A drone arm folds about a vertical 6 mm post, between two hub plates 32 mm apart. This part goes on the arm's root, carries it between the plates and gives the lock something to act on.

All distances run from the post's axis. The arm is a 25 mm tube with a 0.8 mm wall. It turns on the post in a 6.1 mm cross hole of its own, and ends 7 mm inboard of the axis. Supply wires leave through that open end and flex at every fold. A 4 mm vertical lock pin stands 44 mm away. Seen from the arm, it is 27° to one side in flight and 27° to the other when folded, 54° of swing in all. A catch for the tube begins 44 mm outboard.

In flight the root presses down with 146 N. The arm is folded by hand, in dust. 200 a year.

One piece has to be a seat for the tube, a pair of slides and a stop, with a stepped bore. That is awkward to machine and simple to print in nylon powder, and PA12 slides on the metal plates without grease.

The sleeve is 30 mm across and runs from 9 mm inboard of the post to 41 mm outboard, short of the catch. Its 25.3 mm seat leaves room for adhesive, and a 2 mm shoulder meets the tube's end. The hole through that shoulder is 23 mm with a rounded mouth, so that the wires never touch the tube's edge.

Pads 11 wide, above and below, bring the height to 31.7 mm. They slide between the plates. In flight the arm tips about its catch, so the 146 N bears on the lower pad's inboard end, not over its whole length. The 35 mm² inboard of the post's bore carries it at about 4 MPa, and PA12 stands over 40. The post's bore is 6.3 mm, wider than the tube's own hole, which guides the arm.

The pin's centre lies 44 × sin 27° = 20.0 mm from the arm's axis. A land on each side reaches 17.8 mm, which leaves 0.15 mm to the pin's flank in either position.

CAD program (OpenSCAD, mm):

```openscad
// Pivot sleeve. Bonded over the root of a folding arm. Its pads slide between the hub plates,
// the lock pin stands against one of its two lands, and its mouth is rounded for the wires.

$fn = 96;
eps = 0.01;

LEAD_IN = 0.5;
FOLD_ANGLE = 54;  // the arm's whole swing
TUBE_D = 25;
TUBE_WALL = 0.8;
TUBE_START = 45;
PIVOT_R = 52;
HUB_GAP = 32;
POST_D = 6;
SLEEVE_D = 30;
SLEEVE_X = [-9, 41];
SLEEVE_PAD = 11;
SLEEVE_ROUND = 1.5;
LOCK_REACH = 44;
LOCK_PIN_D = 4;
LAND_X = [32, 40];
LAND_H = 12;
LAND_PLAY = 0.15;
PRINT_PLAY = 0.3;

back = SLEEVE_X[0];
front = SLEEVE_X[1];
r = SLEEVE_D / 2;
seat = (TUBE_D + PRINT_PLAY) / 2;
stop = TUBE_START - PIVOT_R;
way = TUBE_D / 2 - TUBE_WALL - 0.2;
land = LOCK_REACH * sin(FOLD_ANGLE / 2) - LOCK_PIN_D / 2 - LAND_PLAY;

function arc(centre, radius, from, to, steps = 24) =
    [for (i = [0:steps])
        let (a = from + (to - from) * i / steps)
        centre + radius * [cos(a), sin(a)]];

module along_x() {
    rotate([90, 0, 90]) children();
}

module rounded(radius) {
    offset(r = radius) offset(delta = -radius) children();
}

// A profile of (radius, height) revolved about X.
module turned(profile) {
    along_x() rotate_extrude() polygon(profile);
}

module body() {
    turned(concat(
        [[0, back]],
        arc([r - SLEEVE_ROUND, back + SLEEVE_ROUND], SLEEVE_ROUND, 270, 360),
        [[r, front], [0, front]]
    ));
}

module pads() {
    linear_extrude(HUB_GAP - PRINT_PLAY, center = true)
        rounded(4)
            translate([back + 2, -SLEEVE_PAD / 2])
                square([front - back - 3, SLEEVE_PAD]);
}

module lands() {
    translate([LAND_X[0], 0, 0])
        along_x()
            linear_extrude(LAND_X[1] - LAND_X[0])
                rounded(2)
                    square([2 * land, LAND_H], center = true);
}

// The rounded mouth for the wires, then the seat of the tube with its lead-in.
module tube_bore() {
    turned(concat(
        [[0, back - eps], [way + SLEEVE_ROUND, back - eps]],
        arc([way + SLEEVE_ROUND, back + SLEEVE_ROUND], SLEEVE_ROUND, 270, 180),
        [
            [way, stop],
            [seat, stop],
            [seat, front - LEAD_IN],
            [seat + LEAD_IN, front],
            [seat + LEAD_IN, front + eps],
            [0, front + eps]
        ]
    ));
}

difference() {
    union() {
        body();
        pads();
        lands();
    }
    tube_bore();
    cylinder(d = POST_D + PRINT_PLAY, h = HUB_GAP, center = true);
}
```
